- Closes the back of a robot's knee drive, holds its driver board and carries off its heat.
- Datum: drive axis, and the housing's inner seat (98 to 111 mm across); depths count backward from it.
- Housing: 111 mm bore round the seat, 119 mm outside, four M3 threads on a 104 mm circle, the first 45° from the power socket. The joint must keep dust out.
- Board: 74 mm across, back face at 5.1 mm, three M2.5 screws on a 66 mm circle, one of them opposite the power socket. Its transistors lie under a 38 × 10 mm pad, 0.8 mm thick when pressed, 18 mm off centre, away from the power socket.
- Power socket: 30 × 6 × 12 mm, centred at 9.5 mm depth, face 55 mm from the axis. Its plug's hood bears 55.5 mm out, with M3 screws 19 mm each side.
- Motor socket: 14 mm wide, at 49 to 52.8 mm radius, 11 mm deep, 110° clockwise from the power socket as seen from the drive's output.
- Room: 17 mm deep, 125 mm across.
- Quantity: 400 a year.

Heat and a round sealed joint decide this part: aluminium 6061, turned, then milled for the openings and anodised.

The disc is 119 mm across and 11 mm thick, with a 4.5 mm spigot that carries an O-ring groove. The full 119 mm is needed at the plug: 19 mm off centre, a 114 mm disc would end 53.7 mm out, short of the hood's face at 55.5 mm. Here a flat gives that face, with an M3 thread on each side.

Under the transistors the metal stays 9.6 mm thick. At 6 W/mK the pad passes heat with 0.0008 / (6 × 0.00038) = 0.35 K/W. Elsewhere pockets go down to a 2 mm wall, for the board's other parts and the power leads. The motor socket's notch leaves 4.5 mm. The four M3 heads are sunk 3.3 mm into the back.

The model, in CadQuery:

```python
"""Knee cover. Back cover and heat sink of the driver board: the MOSFETs lie over the land that its pocket leaves.
It has a window for the power socket and a notch for the motor's. Its raised rim has a flat for the power plug's hood.
Z = 0 is the drive's output face: the housing's inner seat lies at z = -67.5, and depths run from there toward -Z. The power socket is at +Y."""

import math
import cadquery as cq

SLIP = 0.04
LEAD = 0.5
PITCH = {2.5: 0.45, 3: 0.5}
CLEARANCE = {3: 3.4}  # ISO 273 medium
COUNTERBORE = {3: 6}
COVER_DEPTH = 11
COVER_SPIGOT = 4.5
COVER_LIP = 1.5
COVER_WALL = 2
BOARD_LEDGE = 10.4
SOCKET_W = 30
SOCKET_H = 6
SOCKET_L = 12
SOCKET_UP = 6
HOOD_SCREW = 19
O_RING = 1
PHASES = dict(angle=-20, width=14, depth=3.8, corner=3.1, floor=4.5)  # the motor's lead, its channel and its plug
PAD_GAP = 0.8
DRIVER_POCKET = (48, 31, 3.5)
KNEE = dict(od=114, rim=119, length=83, bore=98, small=3, cover_pcd=104, board=(74, 66, 2.5), bus=10.4)  # 6 longer than the Large drive, for a wider last gear stage


def rounded_block(plane, origin, width, height, corner, depth):
    """A rounded rectangle about the origin, extruded along the plane's normal."""
    section = cq.Sketch().rect(width, height).vertices().fillet(corner)
    return cq.Workplane(plane, origin=origin).placeSketch(section).extrude(depth)


def taps(places, m, depth):
    """Blind tapped holes, drilled two pitches deeper than the thread."""
    return places.cboreHole(m - PITCH[m], m, depth, depth + 2 * PITCH[m])


a = KNEE
od, rim, board = a["od"], a["rim"], a["board"]

back = -a["length"]
face = round(math.sqrt(od ** 2 - SOCKET_W ** 2)) / 2
way = a["bus"] + 3
flange = back + COVER_DEPTH
cover_seat = flange + COVER_SPIGOT
ledge = back + BOARD_LEDGE

spigot = (od - SLIP) / 2 - COVER_LIP
groove = od / 2 - COVER_LIP - 0.8 * O_RING
o_ring_z = flange + 2
low, high = o_ring_z - 0.7 * O_RING, o_ring_z + 0.7 * O_RING
room, pocket = a["bore"] / 2 - 1, board[1] / 2 - 3
floor = ledge - PAD_GAP

cover = (
    cq.Workplane("XZ")
    .polyline([
        (0, back), (rim / 2 - 1, back), (rim / 2, back + 1),
        (rim / 2, flange - 0.3), (rim / 2 - 0.3, flange), (spigot, flange),
        (spigot, low), (groove, low), (groove, high), (spigot, high),
        (spigot, cover_seat - LEAD), (spigot - LEAD, cover_seat),
        (room, cover_seat), (room, ledge), (pocket, ledge), (pocket, floor), (0, floor),
    ])
    .close()
    .revolve(360, (0, 0, 0), (0, 1, 0))
)

window_end = face - SOCKET_L + 1
cover = cover.cut(
    rounded_block("XY", (0, window_end / 2, back + COVER_WALL), 2 * way, window_end,
                  PHASES["corner"], BOARD_LEDGE - COVER_WALL)
)
cover = cover.cut(
    rounded_block("XY", (0, DRIVER_POCKET[2], back + COVER_WALL), *DRIVER_POCKET[:2],
                  6, BOARD_LEDGE - COVER_WALL)
)

# The notch for the motor's socket and its leads
start, end = board[1] / 4, a["bore"] / 2 + PHASES["depth"]
cover = cover.cut(
    rounded_block("XY", ((start + end) / 2, 0, back + PHASES["floor"]), end - start, PHASES["width"],
                  PHASES["corner"], COVER_DEPTH + COVER_SPIGOT - PHASES["floor"])
    .rotate((0, 0, 0), (0, 0, 1), PHASES["angle"])
)

cover = (
    cover.copyWorkplane(cq.Workplane("YX", origin=(0, 0, back)))
    .polarArray(a["cover_pcd"] / 2, 45, 360, 4)
    .cboreHole(CLEARANCE[a["small"]], COUNTERBORE[a["small"]], 3.3)
)
cover = taps(
    cover.copyWorkplane(cq.Workplane("XY", origin=(0, 0, ledge))).polarArray(board[1] / 2, 30, 360, 3),
    board[2], 5.5,
)

cover = cover.cut(
    rounded_block("XZ", (0, rim / 2, back + SOCKET_UP), SOCKET_W, SOCKET_H, 2.6, rim / 2 - face + SOCKET_L)
)

# The flat for the power plug's hood, and its screws
cover = cover.cut(
    cq.Workplane("XY", origin=(0, face + 0.5, back)).box(od, rim, COVER_DEPTH, centered=(True, False, False))
)
cover = taps(
    cover.copyWorkplane(cq.Workplane("ZX", origin=(0, face + 0.5, back + SOCKET_UP)))
    .pushPoints([(0, -HOOD_SCREW), (0, HOOD_SCREW)]),
    3, 7,
)

result = cover
```
